This part is the sole of a suction pool cleaner. It joins a rigid frame to the floor and carries a soft disc that turns round it. Heights are from the floor; x runs rearward from the upright axis.

- Frame flange, 29.5 to 32.1 high on the centreline, its top falling 0.6 mm to each side, with corners at (x, ±y): (-64, 20), (-53.5, 22), (-47.5, 40.5), (-23.5, 59.5), (20, 59.5), (49.5, 26.5), (60, 20.5). A deck 3.8 mm inside that edge rises to 33.5, with the same fall.
- Disc: bore 101.2 mm, rim from 9 to 13 high, soft enough to stretch on by hand. It must turn freely and not ride up.
- Water: 6 m³/h comes in under the disc and leaves upward through the middle, at no more than 1.5 m/s on entry, with grit up to 4 mm.
- Lifting the cleaner out can pull 50 N between frame and sole.
- Chlorinated water, 0 to 45 °C, sun. No marks on vinyl.
- Fitted without tools; 40,000 a year.

The pad must grip a rigid flange, pass under a stretched disc and spare the liner, so it is one soft TPU moulding. Slides form the disc's track and the lugs.

A lip 2.4 mm thick reaches 3.5 mm over the frame's flange all round. The flange's top falls to the sides and leaves up to 0.6 mm under the lip there, so the front and rear ends, about 80 mm together, take the pull first. On them alone, 50 N is 0.63 N/mm, which bends the lip at about 2.3 MPa. TPU stands over 20 MPa, so the lip holds.

The disc runs on a 100 mm neck with 0.6 mm of play a side. The sole below is 114 mm across, so the disc stretches about 13% to pass it. The track is 5.4 mm high for a 4 mm rim. A front keeper, a heel and two side lugs, all starting at 14 mm, stop the disc riding up.

Seven arches 17 mm wide and one of 30 mm at the rear let the water in. Together they open about 1300 mm², which gives 1.3 m/s at 6 m³/h and clears 4 mm grit.

The part in CadQuery (millimetres):

```python
"""Foot pad."""

import math
import cadquery as cq

FIT = 0.15  # play a side between mouldings
DISC_SEAT_Z = 9
NECK_R = 50
RIM_Z, RIM_H, RIM_TOP_R, RIM_FOOT_R = 26.5, 8, 4, 1.2
RIM_PLAN = [(-68.5, 24, 5), (-57, 26, 2), (-51, 43, 8), (-25, 63.5, 8), (22, 63.5, 10), (52, 30, 6), (64, 24, 6)]
LUG_X, LUG_W, LUG_Y, LUG_T = -12, 23, 62.5, 4
KEEPER_Z, KEEPER_T = 14, 3
KEEPER_PLAN = [(-30, 38.5, 0), (-48, 38.5, 6), (-62, 14, 30)]
HEEL_R, HEEL_W = 53, 16
PAD_BORE_R, LIP = 47, 4
SOLE_R, SOLE_W, SOLE_H = 57, 5, 8.6
ARCHES, ARCH_W, REAR_ARCH_W = 8, 17, 30
BASE_Z = 29.5
BASE_T = 2.6
BASE_PLAN = [(-64.5, 0, 100), (-64, 20, 5), (-53.5, 22, 3), (-47.5, 40.5, 6), (-23.5, 59.5, 6), (20, 59.5, 7),
             (49.5, 26.5, 8), (60, 20.5, 5), (60.5, 0, 100)]


def rounded(corners, plane="XY", z=0):
    """A closed outline through corners (u, v) or (u, v, radius)."""
    outline = cq.Workplane(plane, origin=(0, 0, z))
    points = [cq.Vector(c[0], c[1]) for c in corners]
    for i, corner in enumerate(corners):
        point = points[i]
        radius = corner[2] if len(corner) > 2 else 0
        start = point
        if radius:
            back = (points[i - 1] - point).normalized()
            ahead = (points[(i + 1) % len(points)] - point).normalized()
            half = back.getAngle(ahead) / 2
            start = point + back * (radius / math.tan(half))
            end = point + ahead * (radius / math.tan(half))
            middle = point + (back + ahead).normalized() * (radius / math.sin(half) - radius)
        outline = outline.lineTo(start.x, start.y) if i else outline.moveTo(start.x, start.y)
        if radius:
            outline = outline.threePointArc((middle.x, middle.y), (end.x, end.y))
    return outline.close()


def turned(corners):
    """Half a section through the z axis, revolved."""
    return rounded(corners, "XZ").revolve(360, (0, 0, 0), (0, 1, 0))


def both_sides(plan, z):
    return rounded([*((x, -y, r) for x, y, r in plan), *((x, y, r) for x, y, r in reversed(plan) if y)], z=z)


def pad_groove():
    """The room in the pad's rim: the groove for the base flange, and the opening between its lips."""
    groove = both_sides(BASE_PLAN, BASE_Z).offset2D(FIT).extrude(BASE_T)
    opening = both_sides(BASE_PLAN, BASE_Z).offset2D(0.5 - LIP).extrude(RIM_H)
    return groove.union(opening)


pad = (
    both_sides(RIM_PLAN, RIM_Z)
    .extrude(RIM_H, taper=3)
    .faces(">Z").edges().fillet(RIM_TOP_R)
    .faces("<Z").edges().fillet(RIM_FOOT_R)
)
pad = pad.union(turned([(0, 0), (SOLE_R - 0.2, 0, 2), (SOLE_R, SOLE_H - 0.3), (NECK_R, SOLE_H),
                        (NECK_R, RIM_Z + 1), (0, RIM_Z + 1)]))

# Keeper, heel and lugs hold the disc down in its track.
pad = pad.union(both_sides(KEEPER_PLAN, KEEPER_Z).extrude(KEEPER_T))
heel = [(PAD_BORE_R, KEEPER_Z), (HEEL_R, KEEPER_Z, 1), (HEEL_R, RIM_Z + 1), (PAD_BORE_R, RIM_Z + 1)]
pad = pad.union(rounded(heel, "XZ").extrude(HEEL_W / 2, both=True))
front, back = LUG_X - LUG_W / 2, LUG_X + LUG_W / 2
lug = [(front, LUG_Y, 1), (back, LUG_Y, 1), (back, PAD_BORE_R, 0), (back - LUG_T, PAD_BORE_R, 0),
       (back - LUG_T, LUG_Y - LUG_T, 1), (front, LUG_Y - LUG_T + 0.4, 1)]
for side in (1, -1):
    pad = pad.union(rounded([(x, side * y, r) for x, y, r in lug], z=KEEPER_Z).extrude(RIM_Z + 1 - KEEPER_Z))

bore = [(SOLE_R - SOLE_W, 0), (SOLE_R - SOLE_W - 0.3, SOLE_H - 3.5, 2), (PAD_BORE_R + 0.4, SOLE_H - 1.5, 1),
        (PAD_BORE_R, BASE_Z)]
pad = pad.cut(turned([(0, 0), *bore, (0, BASE_Z)]))
pad = pad.cut(pad_groove())

# water and dirt come in through arches in the sole, as high as the disc's hub
arches = (
    cq.Workplane("XY")
    .polarArray(NECK_R, 0, 360, ARCHES)
    .rect(SOLE_R / 2, ARCH_W)
    .extrude(DISC_SEAT_Z, taper=3)
)
rear_arch = cq.Workplane("XY").center(NECK_R, 0).rect(SOLE_R / 2, REAR_ARCH_W).extrude(DISC_SEAT_Z, taper=3)
pad = pad.cut(arches).cut(rear_arch)

result = pad
```
